Upper plate of a six-armed drone's centre frame; the battery rides on it. Datum: centre, x toward the tail. 40 a year.

- Six arm roots, at 30° and every 60° on. Each has four M4 threads, 147 and 169 mm out and 18.5 mm to each side.
- At full thrust each root pushes inward with 1,080 N, in the plate's plane.
- Two packs, 220 x 95 mm and 3.5 kg each, lie along x, 3 mm apart, held by 25 mm straps at x = ±55. Landings reach 3 g.
- End stops: 2.9 mm screws at (±115, ±45).
- Two power inlets, 16 x 34 mm, at (153, ±27), with M3 screws 21 mm to each side in y.
- Fuse at x = 131: M3 at y = ±30, round bosses, 12 mm across, at ±19.
- Stay cords, 2 mm, at (44, ±141). Radio leads at (-62, ±124).
- Free radius 195 mm.

This plate works mainly in its own plane, where thin sheet is strong, and carries 7 kg across it: 206 N at 3 g. I choose 1.5 mm of 7075, which yields at about twice the stress of 6061. Every feature is an outline or a hole, so a laser cuts it in one go.

The outline has twelve sides. A 52 mm edge, 176 mm out, covers each arm root, and straight edges join them, so the push of one arm runs across the plate to the others. Between each root's screws a 30 x 24 mm window saves weight.

Nine windows lighten the battery's area. The ribs between them are 6 and 8 mm wide and support both packs. Strap slots of 26 x 4 mm lie at y = ±97.25, close to the packs' sides, so the straps pull straight down.

The inlets' openings have 0.2 mm of play all round and leave a 4 mm rim at the tail edge.

CAD program (FreeCAD, mm):

```python
"""Deck."""

import math
import FreeCAD as App
import Part
from FreeCAD import Vector

ARM_ANGLES = [30, 90, 150, 210, 270, 330]
CLEAR = {3: 3.4, 4: 4.5}  # clearance holes
STAY_HOLES = [(44, 141), (44, -141)]
DECK_T = 1.5
PLATE_REACH = 176
PLATE_TIP_W = 52
BLOCK_X = 143
BLOCK_L = 30
BLOCK_CHEEK = 8
BLOCK_WINDOW_AT = 156
BLOCK_WINDOW = (30, 24)
BLOCK_SCREWS = [(BLOCK_X + x, y) for x in (BLOCK_CHEEK / 2, BLOCK_L - BLOCK_CHEEK / 2) for y in (-18.5, 18.5)]
RADIOS = [(-62, 124), (-62, -124)]
PACK_L = 220
PACK_W = 95
PACK_GAP = 3
STRAP_X, STRAP_W, STRAP_T = 55, 25, 1.5
STOP_W = 9
STOP_PITCH = 90
INLET_X, INLET_Y, INLET_L, INLET_W, INLET_POLES, INLET_PITCH = 153, 27, 34, 16, 16, 42
FUSE_X = 131
FUSE_SCREW_Y = 30
FUSE_STUD_Y = INLET_Y - INLET_POLES / 2
FUSE_BOSS_D = 12

Z = Vector(0, 0, 1)
CUT_Z = -1
CUT_H = DECK_T + 2


def polar(radius, angle):
    return radius * math.cos(math.radians(angle)), radius * math.sin(math.radians(angle))


def round_corners(prism, radius):
    """The prism with its upright edges rounded."""
    return prism.makeFillet(radius, [e for e in prism.Edges if e.BoundBox.ZLength > DECK_T / 2])


def hole(x, y, diameter):
    """A cutter for a round hole."""
    return Part.makeCylinder(diameter / 2, CUT_H, Vector(x, y, CUT_Z))


def window(x, y, length, width, radius, angle=0):
    """A cutter for a window with round corners, turned about its own centre."""
    box = Part.makeBox(length, width, CUT_H, Vector(-length / 2, -width / 2, CUT_Z))
    return round_corners(box, radius).rotated(Vector(0, 0, 0), Z, angle).translated(Vector(x, y, 0))


def slot(x, y, length, width):
    """A cutter for a slot along x, with its overall length."""
    r = width / 2
    s = length / 2 - r
    a, b = Vector(x - s, y - r, CUT_Z), Vector(x + s, y - r, CUT_Z)
    c, d = Vector(x + s, y + r, CUT_Z), Vector(x - s, y + r, CUT_Z)
    wire = Part.Wire([
        Part.LineSegment(a, b).toShape(),
        Part.Arc(b, Vector(x + s + r, y, CUT_Z), c).toShape(),
        Part.LineSegment(c, d).toShape(),
        Part.Arc(d, Vector(x - s - r, y, CUT_Z), a).toShape(),
    ])
    return Part.Face(wire).extrude(Vector(0, 0, CUT_H))


def frame_plate():
    """The plate, with the holes for the arm roots and a window between each one's screws."""
    points = [App.Rotation(Z, a).multVec(Vector(PLATE_REACH, y, 0)) for a in ARM_ANGLES for y in (-PLATE_TIP_W / 2, PLATE_TIP_W / 2)]
    plate = Part.Face(Part.makePolygon(points + points[:1])).extrude(Vector(0, 0, DECK_T))
    plate = round_corners(plate, 6)
    root = [hole(x, y, CLEAR[4]) for x, y in BLOCK_SCREWS]
    root.append(window(BLOCK_WINDOW_AT, 0, *BLOCK_WINDOW, 6))
    return plate.cut([c.rotated(Vector(0, 0, 0), Z, a) for a in ARM_ANGLES for c in root])


STOP_X = PACK_L / 2 + 0.5 + STOP_W / 2
STOP_SCREWS = [(x, y) for x in (-STOP_X, STOP_X) for y in (-STOP_PITCH / 2, STOP_PITCH / 2)]
INLET_SCREWS = [(INLET_X, y + s) for y in (-INLET_Y, INLET_Y) for s in (-INLET_PITCH / 2, INLET_PITCH / 2)]
STRAP_Y = PACK_W + PACK_GAP / 2 + STRAP_T / 2
FUSE_SCREWS = [(FUSE_X, -FUSE_SCREW_Y), (FUSE_X, FUSE_SCREW_Y)]
MIDDLE_WINDOW = (106, 78)
DECK_WINDOWS = [(x, y, length, width) for x, length in ((-82, 42), (0, MIDDLE_WINDOW[0]), (82, 42)) for y, width in ((-66, 42), (0, MIDDLE_WINDOW[1]), (66, 42))]

cuts = [window(x, y, length, width, 6) for x, y, length, width in DECK_WINDOWS]
cuts += [slot(x, y, STRAP_W + 1, 4) for x in (-STRAP_X, STRAP_X) for y in (-STRAP_Y, STRAP_Y)]
cuts += [window(*polar(138, a), 26, 44, 8, a) for a in (60, 300)]
cuts += [window(0, y, 60, 24, 8) for y in (-118, 118)]
cuts += [window(x, y, 22, 14, 6) for x, y in RADIOS]
cuts += [window(INLET_X, y, INLET_W + 0.4, INLET_L + 0.4, 3) for y in (-INLET_Y, INLET_Y)]
cuts += [hole(FUSE_X, y, FUSE_BOSS_D + 0.6) for y in (-FUSE_STUD_Y, FUSE_STUD_Y)]
cuts += [hole(x, y, CLEAR[3]) for x, y in STOP_SCREWS + INLET_SCREWS + FUSE_SCREWS + STAY_HOLES]
deck = frame_plate().cut(cuts)

result = deck
Part.show(result)
```
